Seed runs from a moulded plastic tank into a spreader below, and the joint between them must hold back seed dust and rain. The tank is taken off often for washing, so the seal has to stay with the spreader.

On the common axis: the tank's neck is 114 mm outside with a 2 mm wall, and has two flats 110 mm apart. Its rim is a trimmed cut, not a machined face. It stops 2.7 mm above a flat ledge in the spreader's collar. The collar's bore there is 116.4 mm, and the ledge reaches inward to 104 mm.

The joint is pushed together by hand and then held by two screws from the side, so it must need little force. 150 a year.

Little closing force and an uneven rim call for soft closed-cell EPDM sponge, which seals without soaking up water. At 4 mm it is squeezed by a third in the 2.7 mm gap, and has thickness to spare where the rim was cut a little high or low.

The ring is 116.2 mm outside, so it centres itself in the collar with 0.1 mm a side. Its 104 mm bore matches the ledge, so neither stands out past the other. The neck's flats bring its inner wall to 53 mm from the axis, and the sponge reaches in to 52 mm, so the whole rim lands on it. That leaves a step inside the rim, 1 mm wide at the flats and 3 mm on the round, where a few seeds can lie. They are wiped off when the tank is away.

I cut it by laser from self-adhesive sheet, with no die to buy. The adhesive keeps it on the ledge when the tank is lifted away.

CAD program (CadQuery, mm):

```python
"""Neck gasket."""

import cadquery as cq

HOPPER_WALL = 2
NECK_D = 114
NECK_FLAT = 55
NECK_GASKET_T = 4
LEDGE_BORE = 2 * (NECK_FLAT - HOPPER_WALL - 1)
NECK_PLAY = 2.4

gasket = (
    cq.Workplane("XY")
    .circle((NECK_D + NECK_PLAY - 0.2) / 2)
    .circle(LEDGE_BORE / 2)
    .extrude(NECK_GASKET_T)
)

result = gasket
```
